- Closes the drone's electronics bay from below and round the sides against spray, dust and a rinsing hose, in full sun. 400 a year.
- Datum: body centre at the height of the arm axes; x points aft.
- Lies under an octagonal plate, 288 mm across its sides and 354 across its cut corners, whose underside is at −24. Eight M3 screws hold it at (±60, ±136) and (±136, ±60).
- A canopy comes down outside it to +24. Its inner faces there are 157.5 mm out at the sides, 162.5 aft, 192.5 on the front diagonals, 197.5 on the rear ones, and 157.4 at the nose, which leans in by 24 degrees as it rises. A 5 mm sponge strip between them wants 30% squeeze.
- Lets through: four 35 mm tubes on the diagonals in 40 mm grommets; two leads forward at y ±22, z −4 (15 mm grommets); leg flanges reaching 24 mm round (±43, ±102); 10 mm grommets at (112, ±30); M6 aerial studs at (−80, ±129).
- Clears 26 M3 screw heads under the plate.
- The battery lifts to −31 below it.

The shell carries little but itself, so a 1.5 mm skin is enough. I thermoform it in ASA, which stands sunlight; at 400 a year one simple mould does.

It is an open octagonal tray, from −25.5 at the floor to +29 at the rim, so it overlaps the canopy by 5 mm. The walls lean in by 3 degrees towards the floor to release from the mould, and the outer edges have 6 mm radii so that the sheet doesn't thin to nothing there. At the rim the sides stand 154 mm out. That leaves about 3.5 mm to the canopy, the 30% squeeze that the sponge wants. The front stands 153 mm out, because the canopy's nose leans in: the gap there narrows from 4.6 mm at the canopy's edge to 2.1 at the shell's rim, 3.4 in the middle.

All openings are cut afterwards in a jig. The legs get 50 mm holes, so their flanges bolt metal to metal on the plate and don't squeeze plastic. Holes of 7.5 mm clear the screw heads, and the floor lies flat on the plate.

Lying flat doesn't seal it, though. Left dry, the joint would let a rinsing hose drive water through the screw-head and leg holes, then between floor and plate into the bay; at the outermost heads only 3.3 mm of plate bar the way. So before the shell is screwed on, a 2 mm bead of neutral-cure silicone goes all round the plate's underside, between its edge and the holes. What the screws squeeze out into the head holes is wiped off while wet. Whoever takes the shell off later has to cut the bead and lay a new one. The arm holes reach down to −20, while the wall begins to bend at −19.8, so the lower lips of their grommets don't lie flat. Nor do the lips of the two rear ones towards the sides: they reach 23 mm from the hole's middle, and the wall is flat for only 20.7. So all four grommets are bedded in the same silicone, all the way round under their lips; it fills the gap, which is 0.9 mm at most.

The part in CadQuery (millimetres):

```python
"""Lower shell."""

from math import cos, radians, sin, tan
import cadquery as cq

ARM_Z = 450  # arm axes over the floor
ARM_ANGLES = (45, 135, 225, 315)
CLEAR = {3: 3.4, 4: 4.5, 5: 5.5}
TUBE_ROOT = 126
CLAMP_L = 48
CLAMP_H = 22
CLAMP_PITCH = (36, 43)
CLAMP_AT = TUBE_ROOT + 2 + CLAMP_L / 2
PLATE_T = 2
PLATE_OUT = CLAMP_H + PLATE_T
SPACER_FAR = 136
SPACER_SIDE = 60
SPACERS = [(a * SPACER_SIDE, b * SPACER_FAR) for b in (1, -1) for a in (1, -1)] + [(a * SPACER_FAR, b * SPACER_SIDE) for a in (1, -1) for b in (1, -1)]
DECK_X = 82
DECK_Y = 26
DECK_POSTS = [(a * DECK_X, b * DECK_Y) for a in (-1, 1) for b in (1, -1)]
POSTS = [(a * 16, b * 47) for b in (1, -1) for a in (1, -1)]
FLOOR_GROMMETS, FLOOR_HOLE = [(112, 30), (112, -30)], 10
LEAD_Y, LEAD_Z, LEAD_HOLE = 22, -4, 15  # the battery leads leave the front wall
SADDLE_HOLES = [(-98, LEAD_Y), (-98, -LEAD_Y)]
SKIN, SKIN_R, SKIN_DRAFT = 1.5, 6, 3
CANOPY_HALF = 159
CANOPY_CORNER = 194
CANOPY_TAIL = 5
SHELL_IN, SHELL_RIM = 5, 29  # the shell's rim follows the canopy's, so far inside it
SHELL_WALLS = {0: CANOPY_HALF + CANOPY_TAIL, 45: CANOPY_CORNER + CANOPY_TAIL, 90: CANOPY_HALF, 135: CANOPY_CORNER, 180: CANOPY_HALF - 1}  # the nose leans in
SEAL_HOLE, SOCKET_HOLE, HEAD_HOLE = 40, 50, 7.5
LEG_X = 43
SPLAY = 30
SKID_Y = 340
SKID_Z = 14
LEG_SPAN = (ARM_Z - PLATE_OUT - SKID_Z) / cos(radians(SPLAY))
LEG_TOP_Y = SKID_Y - LEG_SPAN * sin(radians(SPLAY))
AERIALS = [(-80, 129), (-80, -129)]
AERIAL_HOLE = 6.5


def polar(r, angle):
    return r * cos(radians(angle)), r * sin(radians(angle))


def grid(dx, dy, x=0, y=0):
    return [(x + a * dx / 2, y + b * dy / 2) for a in (1, -1) for b in (1, -1)]


def turn_by(point, angle):
    c, s = polar(1, angle)
    return point[0] * c - point[1] * s, point[0] * s + point[1] * c


def facet(point, heading, rise):
    """A plane through point whose outward normal points to heading, rise degrees over the level."""
    return cq.Plane(
        origin=point,
        xDir=(*polar(1, heading + 90), 0),
        normal=(*polar(cos(radians(rise)), heading), sin(radians(rise))),
    )


CLAMP_HOLES = [turn_by(p, a) for a in ARM_ANGLES for p in grid(*CLAMP_PITCH, CLAMP_AT)]
LEG_TOPS = [(LEG_X, LEG_TOP_Y), (-LEG_X, LEG_TOP_Y), (-LEG_X, -LEG_TOP_Y), (LEG_X, -LEG_TOP_Y)]
FLOOR_SCREWS = CLAMP_HOLES + POSTS + DECK_POSTS + SADDLE_HOLES  # their heads bear on the plate, in holes of the shell


def shell_wall(angle):
    return SHELL_WALLS[min(angle, 360 - angle)] - SHELL_IN


def shell_body(inset):
    """The lower shell's outside, or its inside, up to the rim."""
    corners = []
    for a in range(0, 360, 45):
        # where this wall meets the next one, at the rim
        here, after = (shell_wall(b % 360) - inset / cos(radians(SKIN_DRAFT)) for b in (a, a + 45))
        corners.append(turn_by((here, (after - here * cos(radians(45))) / sin(radians(45))), a))
    return (
        cq.Workplane("XY", origin=(0, 0, SHELL_RIM))
        .polyline(corners)
        .close()
        .extrude(-(SHELL_RIM + PLATE_OUT + SKIN - inset), taper=SKIN_DRAFT)
        .edges("not >Z")
        .fillet(SKIN_R - inset)
    )


def shell_port(angle, side, z):
    """The middle of a hole in the lower shell's wall, facing out."""
    return facet((*turn_by((shell_wall(angle) - SKIN / 2 - (SHELL_RIM - z) * tan(radians(SKIN_DRAFT)), side), angle), z), angle, -SKIN_DRAFT)


ARM_PORTS = [shell_port(a, 0, 0) for a in ARM_ANGLES]  # their grommets' lips overlap the bends, and are bedded in silicone
LEAD_PORTS = [shell_port(180, y, LEAD_Z) for y in (-LEAD_Y, LEAD_Y)]
FLOOR_HOLES = [(SPACERS, CLEAR[3]), (FLOOR_GROMMETS, FLOOR_HOLE), (AERIALS, AERIAL_HOLE)]  # through both plate and shell
SHELL_HOLES = FLOOR_HOLES + [(LEG_TOPS, SOCKET_HOLE), (FLOOR_SCREWS, HEAD_HOLE)]  # a bead of silicone runs round them all, under the plate's edge

shell = shell_body(0).cut(shell_body(SKIN))
for ports, d in ((ARM_PORTS, SEAL_HOLE), (LEAD_PORTS, LEAD_HOLE)):
    for port in ports:
        shell = shell.cut(cq.Workplane(port).circle(d / 2).extrude(2, both=True))
for places, d in SHELL_HOLES:
    shell = shell.cut(
        cq.Workplane("XY", origin=(0, 0, -PLATE_OUT))
        .pushPoints(places)
        .circle(d / 2)
        .extrude(2 * SKIN, both=True)
    )

result = shell
```
